Design the mounting for the mains rocker on the front of a wet stone sharpener. It should shield the rocker from knocks and be easy to find.

The housing's front is 1.5 mm steel with an opening 44 mm wide and 56 mm high. Round it are four 3.3 mm pilot holes on a 68 mm square, for 4.2 mm tapping screws with 8 mm heads. The rocker snaps into a 22.2 x 30.2 mm cut-out, taller than wide, in a wall 2 mm thick. Its soft splash cover measures 27 x 34 mm and stands 10 mm off that wall. The body and tags reach 26 mm behind the wall's outer face, and there is room for them. Splashes and finger pressure are the only loads. The material near live parts must not keep burning. 4,000 a year.

A recess protects the rocker: its floor lies 10 mm below the panel's face, so the splash cover ends practically level with it. The recess is 38 x 50 mm at the mouth, with walls sloping 12 degrees for the mould and for fingers. From behind it passes through the steel opening with 1.8 mm to spare all round.

The panel is injection moulded in flame-retardant ABS, in orange so that it is seen. It is 86 mm square, which covers the opening and the screw holes, and stands only 4 mm proud. Walls are 2 mm throughout, also at the cut-out, as the rocker's clips need. The back is hollow, with a round boss at each screw so that tightening does not bend the face. Counterbores of 9.5 mm, 2 mm deep, take the lower part of the screw heads; these are 3.1 mm high and stand 1.1 mm proud of the face.

The panel is bedded in neutral silicone sealant along its top edge, round the two upper screws and down both sides. Without it, water that runs down the front could creep behind the top edge, drip through the opening onto the recess, whose top slopes inward, and reach the live tags. The bottom edge stays unsealed as a drain. The sealant goes on just before the panel is screwed down, and must be renewed whenever the panel has been off.

CAD program (FreeCAD, mm):

```python
"""Switch panel."""

import math

import FreeCAD as App
import Part
from FreeCAD import Vector

PANEL_W = 86
PANEL_H = 4
PANEL_PITCH = 68
PANEL_WALL = 2
RECESS_W, RECESS_L, RECESS_DEPTH = 38, 50, 10
SWITCH_CUT = (22.2, 30.2)  # standard cut-out of a 32 x 25 rocker switch

SCREWS = [
    Vector(x, y, 0)
    for x in (-PANEL_PITCH / 2, PANEL_PITCH / 2)
    for y in (-PANEL_PITCH / 2, PANEL_PITCH / 2)
]


def tapered_block(width, length, radius, height, taper):
    """Rounded rectangle on the XY plane, extruded upwards and narrowing by taper degrees."""
    inset = height * math.tan(math.radians(taper))
    x, y = width / 2, length / 2
    cx, cy = x - radius, y - radius  # centres of the corners

    along_y = Part.Face(Part.makePolygon([
        Vector(-x, -cy, 0),
        Vector(x, -cy, 0),
        Vector(x - inset, -cy, height),
        Vector(-x + inset, -cy, height),
        Vector(-x, -cy, 0),
    ])).extrude(Vector(0, 2 * cy, 0))
    along_x = Part.Face(Part.makePolygon([
        Vector(-cx, -y, 0),
        Vector(-cx, y, 0),
        Vector(-cx, y - inset, height),
        Vector(-cx, -y + inset, height),
        Vector(-cx, -y, 0),
    ])).extrude(Vector(2 * cx, 0, 0))

    corners = []
    for px, py, angle in ((cx, cy, 0), (-cx, cy, 90), (-cx, -cy, 180), (cx, -cy, 270)):
        corner = Part.makeCone(
            radius, radius - inset, height, Vector(0, 0, 0), Vector(0, 0, 1), 90
        )
        corner.rotate(Vector(0, 0, 0), Vector(0, 0, 1), angle)
        corner.translate(Vector(px, py, 0))
        corners.append(corner)
    return along_y.multiFuse([along_x] + corners).removeSplitter()


def panel_recess(grow):
    recess = tapered_block(
        RECESS_W + 2 * grow, RECESS_L + 2 * grow, 4 + grow, RECESS_DEPTH + grow, 12
    )
    recess.rotate(Vector(0, 0, 0), Vector(1, 0, 0), 180)
    recess.translate(Vector(0, 0, PANEL_H))
    return recess


panel = tapered_block(PANEL_W, PANEL_W, 9, PANEL_H, 3)
panel = panel.makeFillet(2, [e for e in panel.Edges if e.CenterOfMass.z > PANEL_H - 0.1])

# hollow behind; silicone sealant beds the rim's top (+Y) and sides and the two upper bosses, the bottom drains
hollow = tapered_block(
    PANEL_W - 2 * PANEL_WALL,
    PANEL_W - 2 * PANEL_WALL,
    9 - PANEL_WALL,
    PANEL_H - PANEL_WALL,
    3,
)
bosses = [Part.makeCone(7.3, 7.4, PANEL_H - PANEL_WALL, p) for p in SCREWS]
panel = panel.cut(hollow).multiFuse(bosses + [panel_recess(PANEL_WALL)])
panel = panel.removeSplitter().cut(panel_recess(0)).removeSplitter()

# rim of the recess
rim = [
    e
    for e in panel.Edges
    if abs(e.CenterOfMass.x) < RECESS_W / 2 + 1
    and abs(e.CenterOfMass.y) < RECESS_L / 2 + 1
    and abs(e.CenterOfMass.z - PANEL_H) < 0.1
]
panel = panel.makeFillet(1.5, rim)

panel = panel.cut(
    Part.makeBox(
        SWITCH_CUT[0],
        SWITCH_CUT[1],
        3 * RECESS_DEPTH,
        Vector(-SWITCH_CUT[0] / 2, -SWITCH_CUT[1] / 2, -3 * RECESS_DEPTH / 2),
    )
)

for p in SCREWS:
    panel = panel.cut(Part.makeCylinder(2.4, PANEL_H + 2, p - Vector(0, 0, 1)))
    panel = panel.cut(
        Part.makeCylinder(4.75, PANEL_H - PANEL_WALL, p + Vector(0, 0, PANEL_WALL))
    )

result = panel.removeSplitter()
Part.show(result)
```
